A toy-sized gear motor drives a track sprocket, but its plastic shaft can't carry the robot. This part must take the wheel's radial load and leave the shaft the torque.

Datum: the gearbox face on the shaft's axis, z outward, x to the rear.

- Gearbox: 37.6 x 22.5 mm, from x = -26.3 to 11.3. Peg 4 mm across and 2 high at x = -11. Two M3 bolts at x = -20.5, y = ±8.75, run on through the side plate.
- Side plate: from z = 2.5 to 5.5, with a 14.8 mm hole on the axis.
- Sprocket hub: an acetal journal, 9.0 mm across at z = 1 and widening by 0.6 degrees a side. Its web begins at z = 33.6.
- Load: 40 N radial at the track's middle, z = 31.5. The teeth pull at z = 24.5.

It turns at 200 rpm, dry and indoors. Quantity: 6,000 a year.

The load sits 26 mm outside the plate, so the bearing has to reach out to it. I make it a flange with a long tube, moulded in PA6, which runs dry against acetal.

The 2.5 mm flange fills the gap between gearbox and plate. The motor's own bolts clamp it, and the peg locates it. The tube is 14.6 mm across at its root and ends at z = 32.5, 1.1 mm short of the sprocket's web.

Only the last 9 mm of the bore is a bearing land. It spans both the teeth and the track's middle, and follows the hub's taper with 0.3 mm of play. The rest is relieved by 0.4 mm on the radius.

At the root the bore is 11 mm, which leaves 207 mm³ of section modulus: 40 x 29 / 207 = 5.6 MPa. The land carries about 0.5 MPa on average.

The model, in CadQuery:

```python
"""Sprocket bearing. The flange lies about z = 0 between gearbox and side plate, and the tube passes out through the plate along +z; +x is to the rear.
The gearbox face, from which the brief counts z, is at z = -1.25 here."""

import math
import cadquery as cq

M3_CLEAR = 3.4
WHEEL_DRAFT = 0.6
HUB_D = 9
SIDE_IN = 43.5
BEARING_D, BEARING_L, BEARING_LAND, BEARING_PLAY, BEARING_RELIEF = 14.6, 30, 9, 0.3, 0.4
BEARING_FLANGE, FLANGE_W, FLANGE_FROM, FLANGE_TO, FLANGE_CORNER = 2.5, 23.2, -26, 11, 2.5
PEG_HOLE_D = 4.2
LEAD_IN = 0.4
BEARING_X, GEARBOX_X = SIDE_IN - BEARING_FLANGE / 2, SIDE_IN - BEARING_FLANGE
HUB_FROM = GEARBOX_X + 1
WHEEL_LEAN = math.tan(math.radians(WHEEL_DRAFT))
TT_HX = 20.5
TT_HY = 17.5
TT_PEG = 11


def hub_radius(x):
    """Of the sprocket's hub, at that distance from the robot's middle."""
    return HUB_D / 2 + (x - HUB_FROM) * WHEEL_LEAN


face = BEARING_FLANGE / 2
end = face + BEARING_L
land = end - BEARING_LAND
inner, outer = (hub_radius(BEARING_X + z) + BEARING_PLAY / 2 for z in (land, end))

outline = (
    cq.Sketch()
    .push([((FLANGE_FROM + FLANGE_TO) / 2, 0)])
    .rect(FLANGE_TO - FLANGE_FROM, FLANGE_W)
    .reset()
    .vertices()
    .fillet(FLANGE_CORNER)
)
flange = (
    cq.Workplane("XY")
    .placeSketch(outline)
    .extrude(face, both=True, taper=2)
    .copyWorkplane(cq.Workplane("XY", origin=(0, 0, face)))
    .pushPoints([(-TT_HX, k * TT_HY / 2) for k in (-1, 1)])
    .hole(M3_CLEAR)
    .copyWorkplane(cq.Workplane("XY", origin=(0, 0, face)))
    .pushPoints([(-TT_PEG, 0)])
    .hole(PEG_HOLE_D)
)

tube_end = BEARING_D / 2 - BEARING_L * WHEEL_LEAN
tube = (
    cq.Workplane("XZ")
    .polyline([(0, face), (BEARING_D / 2, face), (tube_end + LEAD_IN * WHEEL_LEAN, end - LEAD_IN),
               (tube_end - LEAD_IN, end), (0, end)])
    .close()
    .revolve(360, (0, 0), (0, 1))
)

# the bore is relieved up to the land, which has the draft of the hub
bore = (
    cq.Workplane("XZ")
    .polyline([(0, -face), (inner + BEARING_RELIEF + (land + face) * WHEEL_LEAN, -face), (inner + BEARING_RELIEF, land - BEARING_RELIEF), (inner, land),
               (outer - LEAD_IN * WHEEL_LEAN, end - LEAD_IN), (outer + LEAD_IN, end), (0, end)])
    .close()
    .revolve(360, (0, 0), (0, 1))
)

result = flange.union(tube).cut(bore)
```
